Fifty of these a year, five in each cart, tie together the two sides of a welded frame of 25 mm square members whose facing sides stand 306 mm apart. Panels and floor are held by M5 rivet nuts that need 7 mm holes: measured from the middle of the piece, 120 mm out each way on the upright faces and 100 mm out each way on the level ones, and any piece may have to serve at the rear, middle or front, high or low. At the worst place two rails press on it 75.5 mm either side of the middle, each with 380 N along the cart and 135 N vertically at rest, and three times that in a jolt.

One piece has to serve five places, so every rivet-nut hole passes both walls and it doesn't matter which face is outward. I take S235 square tube, 25 × 25 × 2, flush with its neighbours and sawn to 306 mm.

The two rails bend it most where they join: (380 + 135) N × 77.5 mm = 40 N m. Over a section modulus of about 1,230 mm³ that is 32 MPa, or 98 in the jolt, well below the steel's 235.

Welding closes both ends, so a 3 mm vent in the middle of the underside lets hot air out. The 7 mm holes are drilled from a jig after welding, since the heat moves the frame and the panels have to line up with the finished one.

CAD program (CadQuery, mm):

```python
"""Cross tube. It lies along x from its right end, where the origin is, so its middle is at x = 153; z is up."""

import cadquery as cq

SIDES = (-1, 1)  # right, left
TUBE, TUBE_WALL, TUBE_R = 25, 2, 3
RIVET_NUT_D = 7
WELD_VENT = 3  # in each hollow that welds close
FRAME_Y = 178
CROSS_FACE_Y, CROSS_FLAT_Y = 120, 100  # screws in the cross tubes

CROSS_L = 2 * (FRAME_Y - TUBE)


def bar(size, r):
    """A square bar along x with rounded edges."""
    return cq.Workplane("YZ").rect(size, size).extrude(CROSS_L).edges("|X").fillet(r)


across = [(s * CROSS_FACE_Y, 0) for s in SIDES]
upright = [(s * CROSS_FLAT_Y, 0) for s in SIDES]

tube = bar(TUBE, TUBE_R).cut(bar(TUBE - 2 * TUBE_WALL, TUBE_R - TUBE_WALL))
tube = (
    tube.copyWorkplane(cq.Workplane("XZ", origin=(CROSS_L / 2, -TUBE / 2, 0)))
    .pushPoints(across)
    .hole(RIVET_NUT_D, TUBE)
    .copyWorkplane(cq.Workplane("XY", origin=(CROSS_L / 2, 0, TUBE / 2)))
    .pushPoints(upright)
    .hole(RIVET_NUT_D, TUBE)
    .copyWorkplane(cq.Workplane("XY", origin=(CROSS_L / 2, 0, -TUBE / 2)))
    .circle(WELD_VENT / 2)
    .cutBlind(2 * TUBE_WALL)
)

result = tube
```
